A robot's elbow turns on two rows of balls inside its reducer, and this part is the fixed outer race of the lower row. Take z from its lower joint face.

- Forty-two 10 mm balls on a 171 circle, centres at z 4.5. They press outward and upward at 45°, and the contact climbs under tilt. Row load 14 kN radial.
- The ring above seats at z 12.5 and has a 186.00 bore, 3.2 deep. This part must sit tight in it.
- Loose 5 mm pins on a 175 circle end at z 15.6 and need a stop below them. A disc orbits above z 15.5.
- The housing below has a 186 bore; a loose fit is enough.
- On a 214 circle pass eighteen M8 screws (every 20° from 0°), four M6 (50°, 130°, 230°, 310°) and two 6 mm dowels (90°, 290°).
- Outer wall 230 across. Oil inside: the ring above and the housing below each hold a 2 mm O-ring in a face groove, 3 wide on a 195 circle, which seals against this part. 4,000 a year.

The balls run directly on this ring, so it is 100Cr6, forged and turned, with an induction-hardened raceway. Raceway, upper face and upper pilot are ground in one holding, which keeps the race true to its seat.

The groove has a radius of 5.15 for the 5 mm ball radius. Its shoulder is bored to 172, so the track reaches round to 83° and the contact has room to climb from 45°. On the lower side the groove runs out into a straight 181.1 bore, and the balls, 181 across, can enter.

The upper lip is 186.04 across for a 0.04 press. It ends at z 15.2, under the loose pins and 0.3 clear of the disc. The lower lip is 185.84, so it only locates loosely and doesn't fight the upper one. Screw holes are plain clearance holes, and the dowel holes are 6.1. Both joint faces are flat and unbroken from the lips out to the holes, which start at 205 across, so the O-rings seal on them without a groove here.

The part in CadQuery (millimetres):

```python
"""Bearing ring."""

import math
import cadquery as cq

LEAD = 0.5  # chamfer on pilots, bores and handled edges
BREAK = 0.3  # chamfer on small edges and hole mouths
ROOT_R = 0.5  # radius in the corners of hardened and moulded pieces
M6_CLEAR = 6.6  # clearance hole
M8_CLEAR = 9
HOUSING_D = 230
HOUSING_Z = 2  # the output face stands proud of the housing
SEAL_HOUSING_H = 35
BEARING_RING_H = 12.5
PILOT_D, PILOT_PRESS, LOWER_LIP_PLAY = 186, 0.04, 0.16  # the upper lip is pressed into the ring above, the lower one sits loose in the housing below
LOWER_LIP_H = 2.5
UPPER_LIP_H = 2.7
BOLT_CIRCLE, BOLT_HOLES = 214, 18
TIE_ANGLES = (50, 130, 230, 310)
DOWEL_ANGLES = (90, 290)
DOWEL_D = 6
DOWEL_PLAY = 0.1
BALL_CIRCLE = 171
BALL_D = 10
BALL_SPAN = 52
RACE_R, CONTACT_ANGLE = 5.15, 45
RACE_SHIFT = (RACE_R - BALL_D / 2) * math.cos(math.radians(CONTACT_ANGLE))  # how far a groove's centre lies off the ball's, each way
RACE_SHOULDER_D = 172  # the outer raceways reach 83 degrees
OUTER_RACE_D = BALL_CIRCLE + 2 * (RACE_R - RACE_SHIFT)
DISC_T = 13.9
DISC_PLAY = 0.1
SPACER_T = 2
STACK_H = 2 * (DISC_T + DISC_PLAY) + SPACER_T
FLANGE_H = 52.5
BEARING_RING_Z = HOUSING_Z + SEAL_HOUSING_H
MIDDLE_Z = FLANGE_H + STACK_H / 2
LOWER_BALL_Z = MIDDLE_Z - BALL_SPAN / 2


def polar(radius, angle):
    return radius * math.cos(math.radians(angle)), radius * math.sin(math.radians(angle))


def on_circle(circle, angles):
    """Points on a circle of this diameter."""
    return [polar(circle / 2, angle) for angle in angles]


def evenly(count, first=0):
    """Evenly spaced angles; first is counted in pitches."""
    return [(k + first) * 360 / count for k in range(count)]


BOLT_POINTS = on_circle(BOLT_CIRCLE, evenly(BOLT_HOLES))
TIE_POINTS = on_circle(BOLT_CIRCLE, TIE_ANGLES)
DOWEL_POINTS = on_circle(BOLT_CIRCLE, DOWEL_ANGLES)


def race_rise(across):
    """How far from the balls' plane a raceway ends, at a shoulder this far from the middle of its groove."""
    return math.sqrt(RACE_R**2 - across**2) - RACE_SHIFT


OUTER_RACE_RISE = race_rise((RACE_SHOULDER_D - BALL_CIRCLE) / 2 + RACE_SHIFT)

top, ball = BEARING_RING_H, LOWER_BALL_Z - BEARING_RING_Z
bottom, rim = -LOWER_LIP_H, top + UPPER_LIP_H
pilot_r, lip_r = (PILOT_D + PILOT_PRESS) / 2, (PILOT_D - LOWER_LIP_PLAY) / 2
housing_r, race_r, shoulder_r = HOUSING_D / 2, OUTER_RACE_D / 2, RACE_SHOULDER_D / 2
contact_x, contact_z = polar(RACE_R, CONTACT_ANGLE)  # from the groove's centre

ring = (
    cq.Workplane("XZ")
    # lower lip
    .moveTo(race_r, bottom + BREAK)
    .lineTo(race_r + BREAK, bottom)
    .lineTo(lip_r - LEAD, bottom)
    .lineTo(lip_r, bottom + LEAD)
    .lineTo(lip_r, -ROOT_R)
    .tangentArcPoint((lip_r + ROOT_R, 0), relative=False)
    # flange
    .lineTo(housing_r - BREAK, 0)
    .lineTo(housing_r, BREAK)
    .lineTo(housing_r, top - LEAD)
    .lineTo(housing_r - LEAD, top)
    .lineTo(pilot_r + ROOT_R, top)
    # upper lip
    .tangentArcPoint((pilot_r, top + ROOT_R), relative=False)
    .lineTo(pilot_r, rim - LEAD)
    .lineTo(pilot_r - LEAD, rim)
    .lineTo(shoulder_r + BREAK, rim)
    .lineTo(shoulder_r, rim - BREAK)
    # raceway
    .lineTo(shoulder_r, ball + OUTER_RACE_RISE)
    .threePointArc(
        (BALL_CIRCLE / 2 - RACE_SHIFT + contact_x, ball - RACE_SHIFT + contact_z),
        (race_r, ball - RACE_SHIFT),
    )
    .close()
    .revolve(360, (0, 0, 0), (0, 1, 0))
)

result = (
    ring.copyWorkplane(cq.Workplane("XY", origin=(0, 0, top)))
    .pushPoints(BOLT_POINTS)
    .hole(M8_CLEAR)
    .pushPoints(TIE_POINTS)
    .hole(M6_CLEAR)
    .pushPoints(DOWEL_POINTS)
    .cskHole(DOWEL_D + DOWEL_PLAY, DOWEL_D + DOWEL_PLAY + 2 * BREAK, 90)
)
```
